Design the moving top of a small slide; 1,200 a year, dry hall. Datum: middle of the top front edge.

- A rail 7 wide, 4.7 high, from 1 to 62 mm back, seats 4.8 below the top. M2 screws at 6, 21, 36 and 51.
- It runs in a fixed carriage 17 wide and 31.2 long, whose top is 6.3 below ours. The carriage's middle moves from 19.1 to 44.1 back.
- A 24 mm wide plate bolts to the front: M3 at ±5.5, 2 mm dowels at ±9.5, all 3.6 down.
- Payloads: M3, 4.5 mm of screw, on a 17 square centred 19 back; 2 mm pins at ±8.5 between them.
- A switch lug: M3 in either flank, 8 down, at 4.2 and 29.2.
- An air fitting, 6.6 across, stands 7.5 left and 51 back, passing rearward to 76. Keep it free.
- Fixed housing 11.5 below the top; motor flange 72.6 back.
- Load 669 N across, 2.1 N m pitch.

The piece is a channel turned upside down, 24 wide, 10.5 high and 70.5 long. I mill it from extruded 6063-T6 bar whose flanks are already curved, then anodise it.

The channel is 19 wide, which leaves 1 mm each side of the carriage. It is 63.5 long, 3.8 beyond the carriage at full stroke.

The payload threads set the deck. It is 6.1 thick in front, 0.2 clear of the carriage. The M3 threads are 5.25 deep and run out inside it, so a longer screw jams before it reaches the carriage. Behind the loading zone the underside rises to 5.5 below the top. The top drops by 0.3 there, so a payload plate rests on the zone alone.

The skirts are 2.5 thick. A lug screw may enter by 3 mm, which leaves 0.5 to the carriage.

One rear corner is cut away up to 3.85 from the middle. The cut clears the air fitting by 0.35 and is open to the rear.

The part in OpenSCAD (millimetres):

```openscad
// Table. Origin in the middle of the top front edge.
//
// The yoke is the plate bolted to the front, and the vent is the air fitting's port.
// The screw axis is the drive screw's, 24 below the top; FLANK_Z, YOKE_SCREW_Z and CARRIAGE_SEAT_Z are heights above it.

$fn = 96;
EPS = 0.01;

STROKE = 25;
PATTERN = 17;  // square of the mounting holes on yoke, table and housing
LEAD_IN = 0.3;
EDGE = 0.15;  // broken edge
POINT_ANGLE = 118;
M2 = 2;
M3 = 3;
M4 = 4;
PITCH = [[1.6, 0.35], [M2, 0.4], [M3, 0.5], [M4, 0.7]];  // ISO 261 coarse threads
TAP_LEAD = 1.5 * lookup(M3, PITCH);  // the tap goes this far past the tip of the user's longest screw
PIN_D = 2;  // H7, for ISO 2338 centring pins
PIN_DEPTH = 3.5;
SLIDE_W = 24;
FLANK_Z = 17.9;  // the flanks of yoke and table curve in from here
FLANK_R = 25;
YOKE_SCREW_SPAN = 11;
YOKE_SCREW_Z = 20.4;
TOOL_HOLES = [for (p = [[-1, -1], [1, -1], [1, 1], [-1, 1]]) p * PATTERN / 2];
YOKE_SCREWS = [for (i = [-1, 1]) [i * YOKE_SCREW_SPAN / 2, YOKE_SCREW_Z]];
DOWEL_SPAN = 19;
DOWEL_L = 6;
DOWEL_OUT = 2;
DOWEL_ROOM = 0.6;
DOWELS = [for (i = [-1, 1]) [i * DOWEL_SPAN / 2, YOKE_SCREW_Z]];
TABLE_TOP = 24;  // above the screw axis
TABLE_L = 70.5;
TABLE_H = 10.5;
ZONE_L = 33.5;  // the raised loading zone
ZONE_STEP = 0.3;
ZONE_CENTRE = 19;
NOTCH_X = -3.85;  // the notch lays the vent open
NOTCH_Y = 43.8;
NOTCH_ANGLE = 20;
NOTCH_R = 4;
CHANNEL_W = 19;  // the channel covers the guide
CHANNEL_L = 63.5;
CHANNEL_R = 3;
DECK = 5.5;
ZONE_DECK = 6.1;  // thicker under the loading zone, where it holds the load threads
GROOVE_W = 7.04;  // rail seat
GROOVE_R = 1.6;
LOAD_THREAD = 4.5 + TAP_LEAD;  // M3 for 4.5 of screw; it runs out inside the deck, so that a longer screw jams above the carriage
LOAD_CORE = ZONE_DECK + EDGE;  // its core hole goes through the deck
YOKE_THREAD = 7.5;
LUG_HOLE_Y = [4.2, 4.2 + STROKE];  // M3 for the switch lug and 3 of screw, in both skirts
LUG_HOLE_Z = -8;
LOAD_HOLES = [for (p = TOOL_HOLES) [p[0], ZONE_CENTRE + p[1]]];
TABLE_PINS = [for (i = [-1, 1]) [i * PATTERN / 2, ZONE_CENTRE]];
GUIDE_H = 8;
RAIL_PITCH = 15;
RAIL_FIRST = 6;
RAIL_HOLES = [for (n = [0:3]) [0, RAIL_FIRST + n * RAIL_PITCH]];
CARRIAGE_SEAT_Z = 11.2;
RAIL_SEAT = CARRIAGE_SEAT_Z + GUIDE_H - TABLE_TOP;  // below the table's top

function point_length(d) = d / 2 / tan(POINT_ANGLE / 2);

// The core hole goes one and a half pitches past the thread.
function drilled_depth(d, thread) = thread + 1.5 * lookup(d, PITCH);

module flat_hole(d, depth) {
    translate([0, 0, -depth])
        cylinder(d = d, h = depth + EPS);
}

module drilled_hole(d, depth) {
    rotate_extrude()
        polygon([[0, -depth - point_length(d)], [d / 2, -depth], [d / 2, EPS], [0, EPS]]);
}

module tapped_hole(d, thread) {
    flat_hole(d, thread);
    drilled_hole(d - lookup(d, PITCH), drilled_depth(d, thread));
}

module countersink(d, size) {
    translate([0, 0, -size])
        cylinder(r1 = d / 2, r2 = d / 2 + size + EPS, h = size + EPS);
}

// The section that yoke and table share: upright flanks that curve in toward the top.
module slide_outline(bottom, top) {
    half = SLIDE_W / 2;
    sweep = asin((top - FLANK_Z) / FLANK_R);
    steps = 12;
    flank = [for (i = [0:steps])
        [half - FLANK_R + FLANK_R * cos(i * sweep / steps), FLANK_Z + FLANK_R * sin(i * sweep / steps)]];
    polygon(concat(
        [[-half, bottom], [half, bottom]],
        flank,
        [for (i = [steps:-1:0]) [-flank[i][0], flank[i][1]]]
    ));
}

module rounded_rectangle(w, l, r) {
    offset(r = r)
        square([w - 2 * r, l - 2 * r], center = true);
}

// The table's notch, drawn on past the flank and the rear face.
module notch_outline(over) {
    slope = tan(NOTCH_ANGLE);
    offset(r = NOTCH_R) offset(delta = -NOTCH_R)
        polygon([
            [-SLIDE_W / 2 - over, NOTCH_Y - over * slope],
            [NOTCH_X, NOTCH_Y + (NOTCH_X + SLIDE_W / 2) * slope],
            [NOTCH_X, TABLE_L + over],
            [-SLIDE_W / 2 - over, TABLE_L + over]
        ]);
}

module table() {
    difference() {
        rotate([90, 0, 0])
            translate([0, -TABLE_TOP, -TABLE_L])
                linear_extrude(TABLE_L)
                    slide_outline(TABLE_TOP - TABLE_H, TABLE_TOP);

        // step behind the loading zone
        translate([-SLIDE_W / 2, ZONE_L, -ZONE_STEP])
            cube([SLIDE_W, TABLE_L, ZONE_STEP + EPS]);

        // notch over the vent
        translate([0, 0, -TABLE_H - EPS])
            linear_extrude(TABLE_H + 2 * EPS)
                notch_outline(2 * NOTCH_R);

        // channel and rail seat
        translate([0, 0, -TABLE_H - EPS]) {
            linear_extrude(TABLE_H - ZONE_DECK + EPS)
                rounded_rectangle(CHANNEL_W, 2 * CHANNEL_L, CHANNEL_R);
            linear_extrude(TABLE_H - DECK + EPS)
                translate([0, (ZONE_L + CHANNEL_L) / 2])
                    rounded_rectangle(CHANNEL_W, CHANNEL_L - ZONE_L, CHANNEL_R);
            linear_extrude(TABLE_H + RAIL_SEAT + EPS)
                rounded_rectangle(GROOVE_W, 2 * CHANNEL_L, GROOVE_R);
        }

        // threads and pin holes
        for (p = LOAD_HOLES)
            translate(p) {
                flat_hole(M3, LOAD_THREAD);
                flat_hole(M3 - lookup(M3, PITCH), LOAD_CORE);
            }
        for (p = TABLE_PINS)
            translate(p) {
                drilled_hole(PIN_D, PIN_DEPTH);
                countersink(PIN_D, EDGE);
            }
        for (p = RAIL_HOLES)
            translate(p)
                flat_hole(M2, DECK);
        translate([0, 0, -TABLE_TOP])
            rotate([90, 0, 0]) {
                for (p = YOKE_SCREWS)
                    translate(p)
                        tapped_hole(M3, YOKE_THREAD);
                for (p = DOWELS)
                    translate(p) {
                        drilled_hole(PIN_D, DOWEL_L - DOWEL_OUT + DOWEL_ROOM);
                        countersink(PIN_D, LEAD_IN);
                    }
            }
        for (y = LUG_HOLE_Y)
            translate([0, y, LUG_HOLE_Z])
                rotate([0, 90, 0])
                    cylinder(d = M3, h = SLIDE_W + 2 * EPS, center = true);
    }
}

table();
```
